Four sheet trims frame the front of a panelboard. At each corner a side trim butts against an end trim, and this part bridges the joint from behind.

- Datum: midway between the end trim's two screw holes, on the trims' common underside; y points into the end trim.
- The end trim has 7.5 mm holes for 1/4-20 screws at x = ±31 mm, y = 0. Its edge is at y = -8.2 mm, the side trim's at y = -8.8 mm.
- The screws are driven from the front. On the hung board nobody can reach behind.
- The side trim must lift off alone, with the end trim left in place.
- A hand may press on the side trim's end with 100 N.
- The housing's flange begins at x = 43 mm. At two of the corners it lies on the other side, at x = -43 mm.
- Dry indoor air, up to 40 °C, with vibration from a compressor.
- 12,000 a year.

The joint needs a ledge that belongs to the end trim and only supports the side trim. A flat plate, 84 x 45 x 2 mm, does that. It is symmetrical about its middle, so one shape serves all four corners, and it stays 1 mm clear of the housing's flange.

Two 8.7 mm holes take clinch nuts, so that the screws can still be tightened on the hung board, where no one can hold a nut behind the trim. The nuts' shanks are 1.4 mm long and end within the 2 mm sheet, so the trim lies flat on it.

The plate reaches 25 mm under the side trim. If the hand's 100 N lands on its far edge, the lever to the screws is 34 mm. Between the holes 66.6 mm of width is left: 100 x 34 / (66.6 x 2² / 6) = 77 MPa, which DC01 bears. In 1 mm sheet it would be about 306 MPa, and the ledge would stay bent.

At 12,000 a year a compound die pays. It cuts outline and holes in one stroke. Powder coating follows.

The part in OpenSCAD (millimetres):

```openscad
// Trim splice. Screwed under each corner of an end trim. The side trim only lies on it, and lifts off alone

$fn = 96;

corner_r = 3; // of cut sheet
clinch_hole = 8.7;
trim_t = 2;
splice_screw_x = [246, 308];
splice_edge = 11; // from its screws
splice_lap = 34;

eps = 0.01;

// A rectangle given by its bounds, with corners of radius r.
module span(x0, x1, y0, y1, r) {
    translate([x0 + r, y0 + r])
        offset(r)
            square([x1 - x0 - 2 * r, y1 - y0 - 2 * r]);
}

pitch = splice_screw_x[1] - splice_screw_x[0];

module splice() {
    difference() {
        translate([0, 0, -trim_t])
            linear_extrude(trim_t)
                span(-pitch / 2 - splice_edge, pitch / 2 + splice_edge, -splice_lap, splice_edge, corner_r);
        for (x = [-pitch / 2, pitch / 2])
            translate([x, 0, -trim_t - eps])
                cylinder(d = clinch_hole, h = trim_t + 2 * eps);
    }
}

splice();
```
